A coating robot's vertical slide must carry a spray valve and its holder, or another tool, up to 5 kg in all, accelerated at 3 m/s². The slide's front is two flat upright strips, each 13 mm wide, with an 80 mm gap between them. It has two 5 mm dowels that stand out 3.6 mm, 46.5 mm either side of its middle, and M4 threads 18 mm above and below each dowel. From the dowels' line, the valve is held by two M3 screws 116 mm below, 12 mm apart, and its holder by two M4 screws 88 mm below, 16 mm apart. Users with taller or lower work need to reset the tool's height by 36 mm either way without measuring. Yearly need: 400.

Height setting without measuring means repeating the slide's pattern. The plate has two rows of four screw holes at 36 mm pitch, with a dowel hole between each pair. The middle holes are used normally; moving up or down one pitch puts it on the dowels again.

It is milled from 6061 plate, 204 x 106 x 8 mm, and anodised. The load hardly stresses it; the holes set the thickness. The dowel holes are 4.4 mm deep and their drill points reach 5.9 mm, so 8 mm keeps the front closed. The M4 heads sink 4.4 mm and lie below the surface, with 3.6 mm of metal under them.

The threads for valve and holder go right through, which gives the M4 screws 6.4 mm of grip. The plate ends 18 mm below the valve's screws.

The model, in CadQuery:

```python
"""Valve plate. It hangs by its middle holes; the outer ones set it a pitch higher or lower, for other work.
X points down from the dowels' line, and Z to the front from the face that lies on the slide."""

import math
import cadquery as cq

CLEAR = {3: 3.4, 4: 4.5, 5: 5.5, 6: 6.6}
CAP_HEAD = {3: (5.5, 3, 2.5), 4: (7, 4, 3), 5: (8.5, 5, 4), 6: (10, 6, 5)}  # ISO 4762: across, high, key
DOWEL_OUT = 3.6
DOWEL_SLIP = 5.04


def both(half, about=0):
    return about - half, about + half


SLIDE_Z = 422
SLIDE_AT = -60  # where the carriage stands
SLIDER_HALF = 53
SLIDER_ROWS = both(46.5)
PLATE_T, PLATE_ENDS, PLATE_PITCH, PLATE_SINK = 8, (-70, 134), 36, 4.4
PLATE_AT = 15  # the middle of the plate's holes, below that of the slider
NOZZLE_Z = 299
HOLDER_SCREWS = (both(8), 80)
VALVE_SCREWS_X, BODY_SCREW_Z = both(6), 52

tip = SLIDE_Z - SLIDE_AT - PLATE_AT - NOZZLE_Z
rows_apart = SLIDER_ROWS[1] - SLIDER_ROWS[0]

plate = (
    cq.Workplane("XY")
    .box(PLATE_ENDS[1] - PLATE_ENDS[0], 2 * SLIDER_HALF, PLATE_T, centered=(False, True, False))
    .translate((PLATE_ENDS[0], 0, 0))
    .edges("|Z")
    .fillet(2)
)

# Counterbored holes for the slider's screws, and tapped ones for the valve's body and holder
plate = (
    plate.faces(">Z")
    .workplane(origin=(0, 0, 0))
    .rarray(PLATE_PITCH, rows_apart, 4, 2)
    .cboreHole(CLEAR[4], CAP_HEAD[4][0] + 1, PLATE_SINK)
    .pushPoints([(tip - BODY_SCREW_Z, y) for y in VALVE_SCREWS_X])
    .hole(3)
    .pushPoints([(tip - HOLDER_SCREWS[1], y) for y in HOLDER_SCREWS[0]])
    .hole(4)
)

# Blind dowel holes from the back, with the drill's point
dowel_r, dowel_depth = DOWEL_SLIP / 2, DOWEL_OUT + 0.8
dowel_hole = (
    cq.Workplane("XZ")
    .polyline([
        (0, 0),
        (dowel_r, 0),
        (dowel_r, dowel_depth),
        (0, dowel_depth + dowel_r / math.tan(math.radians(59))),
    ])
    .close()
    .revolve(360, (0, 0), (0, 1))
    .val()
)
dowel_holes = (
    cq.Workplane("XY")
    .rarray(PLATE_PITCH, rows_apart, 3, 2)
    .eachpoint(lambda loc: dowel_hole.moved(loc))
)

result = plate.cut(dowel_holes)
```
